A walking robot pushes its wearer's thighs and shanks forward and back through twelve of these a year, each made to one person's girth. Each fits a flat clamp face on the inboard side of the leg's link, in a groove 23.4 mm high and 1.5 mm deep with one M5 thread in its middle, and the limb's centre lies about 68 mm inboard of that face. The hardest-worked one sits 97.5 mm below the knee axis, where the drive gives up to 25 N m; a soft lining and a closing strap are added later, and skin and clothing touch it indoors.

Girth differs with every wearer, so I want a shape that needs no tool of its own: a strip, laser-cut and then rolled on both sides of a 20 mm flat. The flat lies in the clamp's groove, which stops it turning about its single M5 screw.

At the knee's peak the force is 25,000/97.5 = 256 N. Acting at the limb's centre, 68 mm away, it bends the root with 17.4 N m. A strip 23 mm high and 4.76 mm thick has a section modulus of 87 mm³, so the stress is about 200 MPa. That is well inside 7075-T6 and close to the yield of softer grades.

The ring is 156 x 136 mm outside and open by about 27 mm on the side away from the link, where the strap closes it. The corners of its tips are rounded to 3 mm, as they lie near the skin.

CAD program (FreeCAD, mm):

```python
"""Cuff. An open ring of strip; Y = 0 is the flat that lies in the clamp."""

import math
import FreeCAD as App
import Part
from FreeCAD import Vector

CLEAR = {2.5: 2.9, 3: 3.4, 4: 4.5, 5: 5.5, 6: 6.6}
STRIP_T, STRIP_R = 4.76, 3
CUFF_R = 68
CUFF_H = 23
CUFF_WRAP = 177
CUFF_FLAT = 20


def polar(r, angle):
    return r * math.cos(math.radians(angle)), r * math.sin(math.radians(angle))


def bend_point(r, angle, side):
    x, y = polar(r, angle)
    return Vector(side * (CUFF_FLAT / 2 + x), CUFF_R + y, -CUFF_H / 2)


def bend(r, side):
    angles = (-90, CUFF_WRAP / 2 - 90, CUFF_WRAP - 90)
    return Part.Arc(*[bend_point(r, a, side) for a in angles]).toShape()


def round_tips(strip):
    return strip.makeFillet(STRIP_R, [e for e in strip.Edges if abs(e.Length - STRIP_T) < 0.001])


end = CUFF_WRAP - 90
inner_r = CUFF_R - STRIP_T
profile = Part.Face(Part.Wire([
    bend(CUFF_R, -1),
    Part.makeLine(bend_point(CUFF_R, -90, -1), bend_point(CUFF_R, -90, 1)),
    bend(CUFF_R, 1),
    Part.makeLine(bend_point(CUFF_R, end, 1), bend_point(inner_r, end, 1)),
    bend(inner_r, 1),
    Part.makeLine(bend_point(inner_r, -90, 1), bend_point(inner_r, -90, -1)),
    bend(inner_r, -1),
    Part.makeLine(bend_point(inner_r, end, -1), bend_point(CUFF_R, end, -1)),
]))
cuff = round_tips(profile.extrude(Vector(0, 0, CUFF_H)))
cuff = cuff.cut(Part.makeCylinder(CLEAR[5] / 2, STRIP_T, Vector(0, 0, 0), Vector(0, 1, 0)))

result = cuff
Part.show(result)
```
